At the back of a hollow robot joint, a thin tube turns with the output. This part guides the tube's end, carries the reader of a magnetic angle sensor, and keeps cable twist away from the plugs. 120 a year.

From the joint's axis:
- It stands on three M3 posts at radius 44 mm, at 35, 180 and -35 degrees.
- Tube bearing: 15 x 24 x 5 mm.
- Reader: a ring 42 mm across and 2 mm thick, glued underneath. Its lower face must be flush with the bearing's.
- A 5 mm cable bundle leaves the tube toward 0 degrees and is tied at radius 27 mm with a 2.5 mm tie.
- Four 5 mm hexagonal pillars pass at (-29, ±28) and (22, ±38).
- A cast cap closes over the plate. Its inner wall leans inward, and at 180 degrees it is 48.7 mm from the axis at the height of the plate's upper face.
- Loads: only the cable's pull.

The bearing is 5 mm wide and the reader 2 mm thick, so a 3 mm plate makes both flush below and the bearing flush above. I take 304 stainless because it is practically non-magnetic and doesn't disturb the sensor.

A 42 mm disc backs the whole reader. From it three 9 mm arms run to the posts and pass between the pillars.

The arm at 180 degrees is cut off straight, 47.5 mm from the axis. With a round end like the other two it would reach 48.5 mm, only 0.2 mm from the cap. A casting varies by more than that, and a cap that touches would push the plate and its bearing sideways. The straight end leaves 1.2 mm to the cap and 1.8 mm of metal beside the screw's hole.

Toward 0 degrees a tongue sticks out. Its neck is 4 mm wide where the tie sits; beyond it a 6.5 mm head keeps the tie from sliding off. The cable is held there, so it twists inside the tube and not at its plug.

The outline is laser-cut. Only the bearing's seat is bored afterwards, to 24.06 mm, which leaves a film's room for retaining compound. A press fit would squeeze so thin a bearing.

The model, in FreeCAD:

```python
"""Large cable plate."""

import math
import FreeCAD as App
import Part
from FreeCAD import Vector

CLEAR = {2.5: 2.9, 3: 3.4, 4: 4.5, 5: 5.5, 6: 6.6, 8: 9, 10: 11}
GLUE_GAP = 0.06


def ring(radius, count, start=0):
    return [(radius * math.cos(a), radius * math.sin(a)) for a in (math.radians(start + 360 * k / count) for k in range(count))]


CABLE_PLATE_T = 3
post_r, post_angle = 44, 35
guide, encoder_d = (15, 24, 5), 38
tie_x = 27
TONGUE = (4, 6.5, 2)
ARM_END = 47.5  # from the axis to the straight end of the arm at 180 degrees, 1.2 short of the cast cap
SMALL_TIE = (2.5, 1)
post_angles = (post_angle, 180, -post_angle)
post_spots = [ring(post_r, 1, angle)[0] for angle in post_angles]


def arm(length, width, angle):
    """An arm from the axis to a round end about a post."""
    r = width / 2
    a, b = Vector(0, -r, 0), Vector(length, -r, 0)
    c, d = Vector(length, r, 0), Vector(0, r, 0)
    outline = Part.Wire([
        Part.LineSegment(a, b).toShape(),
        Part.Arc(b, Vector(length + r, 0, 0), c).toShape(),
        Part.LineSegment(c, d).toShape(),
        Part.LineSegment(d, a).toShape(),
    ])
    solid = Part.Face(outline).extrude(Vector(0, 0, CABLE_PLATE_T))
    solid.rotate(Vector(0, 0, 0), Vector(0, 0, 1), angle)
    return solid


def drill(x, y, d):
    return Part.makeCylinder(d / 2, CABLE_PLATE_T + 2, Vector(x, y, -1))


(neck, head, long), throat = TONGUE, tie_x + SMALL_TIE[0] / 2 + 0.25

plate = Part.makeCylinder(encoder_d / 2 + 2, CABLE_PLATE_T)
arms = [arm(post_r, 9, angle) for angle in post_angles]
tongue_neck = Part.makeBox(throat, neck, CABLE_PLATE_T, Vector(0, -neck / 2, 0))
tongue_head = Part.makeBox(long, head, CABLE_PLATE_T, Vector(throat, -head / 2, 0))
corners = [e for e in tongue_head.Edges if e.BoundBox.ZLength > CABLE_PLATE_T / 2]
tongue_head = tongue_head.makeFillet(0.5, corners)
plate = plate.multiFuse(arms + [tongue_neck, tongue_head]).removeSplitter()

plate = plate.cut(Part.makeBox(10, 10, CABLE_PLATE_T + 2, Vector(-ARM_END - 10, -5, -1)))
plate = plate.cut(drill(0, 0, guide[1] + GLUE_GAP))  # the thin bearing is bonded in with retaining compound
for x, y in post_spots:
    plate = plate.cut(drill(x, y, CLEAR[3]))

result = plate.removeSplitter()
Part.show(result)
```
